Twenty-five wafers lie on forked shelves, clamped into five packs, and this upright carries the packs from behind, in vacuum. Heights are from the disc it stands on, distances from the rack's axis. Each pack is 73 mm wide and 59.5 mm high; its back lies 147 mm behind the axis. The packs' undersides are at 8.75 mm and every 65 mm above, and each must keep its own height. Each back has four M3 threads on its centreline, the lowest at 19 mm, then 13 mm apart.

The disc has M4 screws from below at ±12 and ±30 mm, 151 mm back, and 4 mm dowels, 7 mm proud, at ±41 mm, 143 mm back. Wafers and shelves bend the foot with about 20 N m. All must pass a 340 mm opening. The top shelf's front, 300 mm forward, should sink little. Needed: 60 a year.

Stiffness in a shallow space decides this part. It is milled from 304, 90 mm wide, 18 mm deep and 350 mm high, with a channel 74 × 10 mm that takes the packs. The channel's flanks stiffen the 8 mm back. The section's second moment is about 15,000 mm⁴, so 20 N m at the foot, fading to nothing at the top, tips the top by 1.2 mrad: 0.36 mm at the shelf's front. Aluminium would sink nearly three times as far.

The channel's floor is ground last, when the bar has settled, because all five packs are drawn against it. Twenty counterbored holes take their M3 screws.

Two 4 mm pins under each pack, pressed into holes 5 mm deep, set its height and level, so errors do not add up.

The foot has four M4 threads in the back and two dowel holes in the flanks. The back corners, bevelled by 6 mm, pass the opening with 10 mm to spare.

The model, in CadQuery:

```python
"""Column. Lies on the two flanks of its channel, with its height along y."""

import math

import cadquery as cq


def grid(xs, ys):
    return [(x, y) for x in xs for y in ys]


def both(value, middle=0):
    return middle - value, middle + value


PITCH = {3: 0.5, 4: 0.7, 5: 0.8, 6: 1, 8: 1.25}
CLEAR = {3: 3.4, 4: 4.5, 5: 5.5, 6: 6.6, 8: 9}
SINK_D = {3: 6, 4: 8, 5: 9.5, 6: 11, 8: 14}
SINK_DEPTH = {3: 3.5, 4: 4.5, 5: 5.5, 6: 6.5, 8: 8.5}
RUN_OUT = 2  # pitches of drilled hole under a blind thread
REAM_STOCK, REAM_RUN_OUT = 0.2, 1
DOWEL_DEPTH = 8
PRESS, SLIP = -0.02, 0.02  # undersize and oversize dowel reamers
COLUMN_W, COLUMN_H = 90, 350
COLUMN_Y, COLUMN_T = -137, 18  # inner face
CHANNEL_W = 74
CHANNEL_DEPTH = 10
BEVEL, TOP_BEVEL_ANGLE = 6, 26
COLUMN_BOLT_Y, COLUMN_PIN_Y, COLUMN_THREAD = -151, -143, 11
COLUMN_BOLTS, COLUMN_PINS = grid([*both(12), *both(30)], [COLUMN_BOLT_Y]), grid(both(41), [COLUMN_PIN_Y])
PACKS, PACK_SLOTS, SLOT_PITCH, FIRST_SLOT = 5, 5, 13, 12.5
SLOTS = PACKS * PACK_SLOTS
SLOT_HEIGHTS = [FIRST_SLOT + k * SLOT_PITCH for k in range(SLOTS)]
BOTTOM_SLOTS = SLOT_HEIGHTS[::PACK_SLOTS]
UPPER_SLOTS = [z for z in SLOT_HEIGHTS if z not in BOTTOM_SLOTS]
SPACER_HEIGHTS = [z - SLOT_PITCH / 2 for z in UPPER_SLOTS]  # each spacer takes one of the column's screws
SHELF_T = 7.5
REST_D = 4
REST_DEPTH = 5
REST_PINS = grid(both(21), [z - (SHELF_T + REST_D) / 2 for z in BOTTOM_SLOTS])


def on_column_foot(points):
    return [(x, COLUMN_Y - y) for x, y in points]


channel = cq.Workplane("XY").box(CHANNEL_W, COLUMN_H, CHANNEL_DEPTH, centered=(True, False, False))

top_bevel = (
    cq.Workplane("YZ")
    .polyline([
        (COLUMN_H, COLUMN_T - BEVEL),
        (COLUMN_H, COLUMN_T),
        (COLUMN_H - BEVEL / math.tan(math.radians(TOP_BEVEL_ANGLE)), COLUMN_T),
    ])
    .close()
    .extrude(COLUMN_W, both=True)
)

column = (
    cq.Workplane("XY")
    .box(COLUMN_W, COLUMN_H, COLUMN_T, centered=(True, False, False))
    .edges("|Y and >Z")
    .chamfer(BEVEL)
    .cut(channel)
    .cut(top_bevel)
)

# spacer screws
column = (
    column.copyWorkplane(cq.Workplane("XY", origin=(0, 0, COLUMN_T)))
    .pushPoints(grid([0], SPACER_HEIGHTS))
    .cboreHole(CLEAR[3], SINK_D[3], SINK_DEPTH[3])
)

# rest pins, reamed from the floor of the channel
column = (
    column.copyWorkplane(cq.Workplane("XY", origin=(0, 0, CHANNEL_DEPTH)))
    .pushPoints(REST_PINS)
    .circle((REST_D + PRESS) / 2)
    .cutBlind(REST_DEPTH)
    .pushPoints(REST_PINS)
    .circle((REST_D - REAM_STOCK) / 2)
    .cutBlind(REST_DEPTH + REAM_RUN_OUT)
)

# threads and dowel holes in the foot
column = (
    column.copyWorkplane(cq.Workplane("XZ"))
    .pushPoints(on_column_foot(COLUMN_BOLTS))
    .circle(4 / 2)
    .cutBlind(-COLUMN_THREAD)
    .pushPoints(on_column_foot(COLUMN_BOLTS))
    .circle((4 - PITCH[4]) / 2)
    .cutBlind(-(COLUMN_THREAD + RUN_OUT * PITCH[4]))
    .pushPoints(on_column_foot(COLUMN_PINS))
    .circle((4 + SLIP) / 2)
    .cutBlind(-DOWEL_DEPTH)
)

result = column
```
